Fixed foot of a floor-mounted robot arm, 200 a year, in dust and splashes. Datum: waist axis at floor level, y to the rear; sizes in mm.

- Floor: eight M20 on a 600 circle, at 45° ± 11° in each quadrant.
- Top, 232 up: gear unit 464 across, pilot 390 × 5, sixteen M12 on 432. Its grease must be drainable.
- Centre: cable sleeve 90, flange 128 under a face 200 up, four M6 on 112.
- Underneath, 10 up: cover 490, sixteen M5 on 474.
- Rear, y 420: socket plate 258 × 204, centred 118 up, six M6 at (±119, ±92) and (0, ±92).
- Stop pawl, 30 wide: M16 pivot at y 385, 250 up; swings 28° each way onto 14 thick M8 buffers, 93 from the pivot.
- Gauge pin 8 at (-70, 345), 282 up.
- Loads: 21 kN m overturning, 9.8 kN m about the upright axis, 13.4 kN weight.

Stiffness, a closed cable room and many faces at different heights call for a casting. Ductile iron is sand-cast round one core, then milled underneath, on top and at the rear.

The rear face is cast with 2 mm of stock and milled to y 420, in the set-up that drills its six M6 holes. Left as cast, the socket plate would not seal there: a sand-cast face of this size can be out of flat by about 1 mm, and the plate's gasket is only 0.5 thick.

The overturning moment puts 4 × 21 / (8 × 0.6) = 17.5 kN on the worst anchor. The round wall is about 28 mm thick and sees 21 kN m / (π × 238² × 28 mm³) = 4 MPa away from the rear window, so stiffness decides and not strength.

Only four pads touch the floor; the rest of the underside stands 4 mm clear, so a hump between the pads does not lift the base. Four pads can still rock on an uneven plate: any gap under a pad must be shimmed before the anchors are tightened. Three hollow ribs, in front and at both sides, and the socket box behind spread the moment to the foot.

The deck under the gear unit is 18 mm thick. Eight M10 × 1 holes in it hold the casting on the machine, and later take plugs and drain the grease. Two drafted lugs carry the buffers, and the left one also takes the gauge pin.

CAD program (CadQuery, mm):

```python
"""Base."""

import math
import cadquery as cq

DRAFT = 1.5
STOCK = 2
LEAD = 0.8  # chamfer at the mouth of a bore or the end of a spigot
GASKET_T, GREASE_PLUG = 0.5, (10, 1, 8)  # DIN 906: thread, pitch, length
PITCH = {3: 0.5, 4: 0.7, 5: 0.8, 6: 1, 8: 1.25, 10: 1.5, 12: 1.75, 16: 2, 20: 2.5, 24: 3}
CLEARANCE = {3: 3.4, 4: 4.5, 5: 5.5, 6: 6.6, 8: 9, 10: 11, 12: 13.5, 16: 17.5, 20: 22}
WAYS = {"+Y": ((-1, 0, 0), (0, 1, 0)), "-Y": ((1, 0, 0), (0, -1, 0)),
        "+Z": ((1, 0, 0), (0, 0, 1)), "-Z": ((1, 0, 0), (0, 0, -1))}


def on(way, x=0, y=0, z=0):
    """The plane through a point that looks the given way."""
    return cq.Plane((x, y, z), WAYS[way][0], WAYS[way][1])


FLOOR = on("+Z")


def shifted(plane, w=0, turn=0):
    """A plane moved along its normal, then turned about it."""
    return cq.Plane(plane.location * cq.Location((0, 0, w), (0, 0, turn)))


def polar(radius, angle):
    return radius * math.cos(math.radians(angle)), radius * math.sin(math.radians(angle))


def ring(circle, angles):
    return tuple(polar(circle / 2, angle) for angle in angles)


def evenly(count, start=0):
    return [start + 360 * k / count for k in range(count)]


def in_groups(middles, count, step):
    return [middle + step * (k - (count - 1) / 2) for middle in middles for k in range(count)]


def four(u, v):
    return (u, v), (-u, v), (-u, -v), (u, -v)


def oblong(u0, u1, v0, v1, radius=0):
    return [(u0, v0, radius), (u1, v0, radius), (u1, v1, radius), (u0, v1, radius)]


def corners(points):
    """Each corner (u, v) or (u, v, radius) of a closed outline: its tip, or the start, middle and end of its rounding."""
    found = []
    for before, here, after in zip(points[-1:] + points[:-1], points, points[1:] + points[:1]):
        tip, radius = cq.Vector(*here[:2]), here[2] if len(here) > 2 else 0
        if not radius:
            found.append([tip])
            continue
        a, b = (cq.Vector(*before[:2]) - tip).normalized(), (cq.Vector(*after[:2]) - tip).normalized()
        half = a.getAngle(b) / 2
        reach = radius / math.tan(half)
        middle = tip + (a + b).normalized() * (radius * (1 / math.sin(half) - 1))
        found.append([tip + a * reach, middle, tip + b * reach])
    return found


def outline(points, at=FLOOR):
    """A closed wire of straight lines and rounded corners."""
    turns = corners(points)
    first = turns[-1][-1]
    wire = cq.Workplane(at).moveTo(first.x, first.y)
    for turn in turns:
        wire = wire.lineTo(turn[0].x, turn[0].y)
        if len(turn) == 3:
            wire = wire.threePointArc(turn[1], turn[2])
    return wire.close()


def spun(points, at=FLOOR):
    """A round body that stands on a plane, from its (radius, height) outline."""
    section = cq.Plane(at.origin, at.xDir, at.yDir * -1)
    return outline(points, section).revolve(360, (0, 0, 0), (0, 1, 0))


def rod(d, start, end):
    return cq.Workplane("XY", origin=(0, 0, start)).circle(d / 2).extrude(end - start)


def slab(points, start, end, at=FLOOR):
    return outline(points, shifted(at, start)).extrude(end - start)


def lean(height):
    """How far a drafted wall of that height leans."""
    return abs(height) * math.tan(math.radians(DRAFT))


def around(body, angles):
    return [body.rotate((0, 0, 0), (0, 0, 1), angle) for angle in angles]


def holes(at, spots, d, depth, kind="through", sink=(), rise=0, fine=0):
    """Drilled holes. kind: through, tapped, tapped through or reamed. sink: a counterbore's diameter and depth. rise: metal over the plane. fine: a fine pitch."""
    drill, reach, drilled = d, depth, depth
    if kind == "reamed":
        drill, drilled = round(d - 0.2, 1), depth + 2
    elif kind != "through":
        pitch = fine or PITCH[d]
        drill = round(d - pitch + 0.01, 1)
        if kind == "tapped through":
            reach = drilled = depth + 2 * pitch
        else:
            drilled = depth + 3 * pitch
    steps = [sink] if sink else []
    steps += [(d, reach)] + [(drill, drilled)] * (drilled > reach)
    points, level = [(0, rise)], rise
    for across, down in steps:
        points, level = points + [(across / 2, level), (across / 2, -down)], -down
    cutter = spun(points + [(0, level - 0.18 * drill)]).val()
    return cq.Workplane(at).pushPoints(spots).eachpoint(lambda loc: cutter.moved(loc), True)


def seat(at, outer, inner=0, rise=STOCK + 1):
    """A faced ring. The cutter takes all that rises over the plane between the two diameters."""
    return spun(oblong(inner / 2, outer / 2, 0, rise), at)


def bore(at, d, depth, lead=LEAD, rise=0):
    """A bore with a lead-in."""
    r = d / 2
    mouth = [(r + lead, 0), (r, -lead)] if lead else [(r, rise)]
    return spun([(0, rise), *mouth, (r, -depth), (0, -depth)], at)


def pad(at, length, width, rise=STOCK + 1, corner=10):
    """A faced rectangle; its corners keep the cutter's radius."""
    return slab(oblong(-length / 2, length / 2, -width / 2, width / 2, corner), 0, rise, at)


def grease_port(at, wall, spots):
    """Tapped for a taper plug, which tightens and seals in its thread and lies flush."""
    return holes(at, spots, GREASE_PLUG[0], wall + 1, "tapped through", rise=1.5, fine=GREASE_PLUG[1])


def bolt_threads(joint, spots, size, length, grip):
    """Blind threads for a pattern of cap screws."""
    return holes(joint, spots, size, length - grip + 1.5 * PITCH[size], "tapped")


WAIST = dict(pilot=390, case_bolts=(ring(432, evenly(16)), 12, 55, 33))
BASE_TOP, BASE_DECK, FOOT_D, FOOT_UNDER, FOOT_TOP = 232, 222, 712, 4, 25
BASE_SKIN = [(0, FOOT_UNDER), (FOOT_D / 2, FOOT_UNDER), (FOOT_D / 2 - 1, FOOT_TOP, 6), (256, FOOT_TOP + 1, 10), (251, 180, 20), (235, 222, 6), (234, BASE_TOP + STOCK),
             (188, BASE_TOP + STOCK), (186, BASE_DECK, 6), (0, BASE_DECK)]
BASE_ROOM = [(0, -10), (228, -10), (223, 166, 20), (212, 188, 8), (192, 192, 10), (180, 204, 10), (0, 204)]
RIB_SIDE = [(200, FOOT_UNDER), (350, FOOT_UNDER), (308, 186, 56), (236, 226), (200, 226)]
RIB_PLAN = [(190, -52), (380, -75), (380, 75), (190, 52)]
RIB_ROOM = [(200, -30), (345, -44), (345, 44), (200, 30)]
RIB_ROOM_SIDE = [(258, -10), (330, -10), (290, 160, 14), (263, 160, 8)]  # open to the floor only
RIB_ANGLES = (0, 180, 270)
BOX_WIDTH, BOX_BACK, BOX_TOP, BOX_WALL, BOX_WINDOW = 276, 420, 229, 18, (212, 160)
CONNECTOR_FACE = on("+Y", y=BOX_BACK, z=118)
PLATE_BOLTS = ((*four(119, 92), (0, 92), (0, -92)), 6, 16, 4.5)
ANCHORS = ring(600, in_groups(evenly(4, 45), 2, 22))  # eight M20
FOOT_PAD, FOOT_PAD_AT = 146, 204
SLEEVE_FACE = on("-Z", z=200)
SLEEVE_D = 90
SLEEVE_BOLTS = (ring(112, evenly(4, 45)), 6, 16, 7)
BOTTOM_FACE = on("-Z", z=10)
BOTTOM_D = 490
BOTTOM_T = 3
BOTTOM_BOLTS = (ring(474, evenly(16, 11.25)), 5, 16, BOTTOM_T + GASKET_T)
PAWL_SEAT, PAWL, PAWL_SWING = on("+Z", 0, 385, 250), dict(width=30, boss=56, lug=(55, 115, 40, 282), buffer_at=93), 28
PAWL_SCREW = dict(thread=16, stud=22)  # ISO 7379
BUFFER = (36, 14, 8, 16)  # diameter, height, thread, stud
WAIST_BUFFERS = [cq.Plane(shifted(PAWL_SEAT, turn=way * PAWL_SWING).location
                          * cq.Location((way * (PAWL["width"] / 2 + BUFFER[1]), -PAWL["buffer_at"], 10), (0, -way * (90 - DRAFT), 0))) for way in (1, -1)]
WAIST_GAUGE = (-70, 345)  # a pin through the turret and into the left lug sets the waist's zero

# One rib, along +X
base_rib = (
    spun(RIB_SIDE)
    .intersect(outline(RIB_PLAN).extrude(BASE_TOP, taper=DRAFT + 1))
)
base_rib = (
    base_rib.edges()
    .filter(lambda e: abs(e.positionAt(0.5).y) > 40 and e.positionAt(0.5).x > 240 and e.positionAt(0.5).z > 20)
    .fillet(14)
)

# The skin: body, ribs, connector box, foot pads, lugs and the pawl's boss
base = spun(BASE_SKIN)
for rib in around(base_rib, RIB_ANGLES):
    base = base.union(rib)

box = [(-BOX_WIDTH / 2, FOOT_UNDER), (BOX_WIDTH / 2, FOOT_UNDER), (BOX_WIDTH / 2 - lean(BOX_TOP), BOX_TOP, 12), (lean(BOX_TOP) - BOX_WIDTH / 2, BOX_TOP, 12)]
base = base.union(slab(box, -STOCK, BOX_BACK - 150, on("-Y", y=BOX_BACK)).cut(rod(420, 100, BASE_TOP)))

low, high = FOOT_PAD_AT - FOOT_PAD / 2, FOOT_PAD_AT + FOOT_PAD / 2
foot_pad = slab(oblong(low, high, low, high, 20), -STOCK, FOOT_UNDER).intersect(rod(FOOT_D - 12, -STOCK, FOOT_UNDER))
for foot_pad_turned in around(foot_pad, evenly(4)):
    base = base.union(foot_pad_turned)

near, far, thick, top = PAWL["lug"]
foot = BOX_TOP - PAWL_SEAT.origin.z - 1
face = PAWL["width"] / 2 + BUFFER[1] - lean(WAIST_BUFFERS[0].origin.z - BOX_TOP + 1)
for way in (1, -1):
    lug = oblong(*sorted((way * face, way * (face + thick))), -far, -near, 5)
    base = base.union(outline(lug, shifted(PAWL_SEAT, foot, way * PAWL_SWING)).extrude(top - BOX_TOP + 1, taper=DRAFT))
base = base.union(spun([(0, foot), (PAWL["boss"] / 2 + 1, foot), (PAWL["boss"] / 2, STOCK), (0, STOCK)], PAWL_SEAT))

# What the core leaves hollow: the body, the ribs, the connector box and the way for the cable sleeve.
wide, high = (size / 2 for size in BOX_WINDOW)
base_room = spun(BASE_ROOM)
rib_room = slab(RIB_ROOM_SIDE, -60, 60, on("-Y")).intersect(slab(RIB_ROOM, -10, BASE_TOP))
for hollow in around(rib_room, RIB_ANGLES):
    base_room = base_room.union(hollow)
base_room = (
    base_room
    .union(rod(2 * RIB_ROOM_SIDE[1][0], -12, -9))
    .union(slab(oblong(BOX_WALL - BOX_WIDTH / 2, BOX_WIDTH / 2 - BOX_WALL, -96, 93, 14), -170, -20, CONNECTOR_FACE))
    .union(slab(oblong(-wide, wide, -high, high - 4, 12), -239, STOCK + 1, CONNECTOR_FACE))
    .cut(spun([(42, SLEEVE_FACE.origin.z - STOCK), (68, SLEEVE_FACE.origin.z - STOCK, 3), (74, 208), (42, 208)]))
    .union(rod(84, 190, BASE_DECK + 1))
)
base = base.cut(base_room)

# Machined faces and bores
BASE_UNDER = [*(pad(on("-Z", u, v), FOOT_PAD + 6, FOOT_PAD + 6) for u, v in four(FOOT_PAD_AT, FOOT_PAD_AT)),
              seat(SLEEVE_FACE, 142, 70), seat(BOTTOM_FACE, BOTTOM_D + 4, 450, 12)]
BASE_TOPSIDE = [seat(on("+Z", z=BASE_TOP), 474, 370), bore(on("+Z", z=BASE_TOP), WAIST["pilot"], 6),
                bore(on("+Z", z=BASE_DECK), SLEEVE_D, 23, 0, 1), seat(PAWL_SEAT, PAWL["boss"] + 8)]
BASE_REAR = [pad(CONNECTOR_FACE, BOX_WIDTH + 20, BOX_TOP + 20)]  # the plate's thin gasket needs a milled face

# Drilled holes
BASE_DRILLED = [
    bolt_threads(on("+Z", z=BASE_TOP), *WAIST["case_bolts"]),
    holes(PAWL_SEAT, [(0, 0)], PAWL_SCREW["thread"], PAWL_SCREW["stud"] + 2 * PITCH[PAWL_SCREW["thread"]], "tapped"),
    holes(on("+Z", z=top), [WAIST_GAUGE], 8, 12, "reamed"),
    holes(on("+Z", z=FOOT_TOP + 2), ANCHORS, CLEARANCE[20], 29, sink=(40, 4)),
    bolt_threads(CONNECTOR_FACE, *PLATE_BOLTS),
    grease_port(on("-Z", z=BASE_ROOM[-1][1]), 19, ring(300, evenly(8, 22.5))),  # they hold the casting on the machine, and drain the waist's grease room
    bolt_threads(SLEEVE_FACE, *SLEEVE_BOLTS),
    bolt_threads(BOTTOM_FACE, *BOTTOM_BOLTS),
    *(holes(at, [(0, 0)], BUFFER[2], BUFFER[3] + 2, "tapped") for at in WAIST_BUFFERS),
]

for cutter in (*BASE_UNDER, *BASE_TOPSIDE, *BASE_REAR, *BASE_DRILLED):
    base = base.cut(cutter)

result = base
```
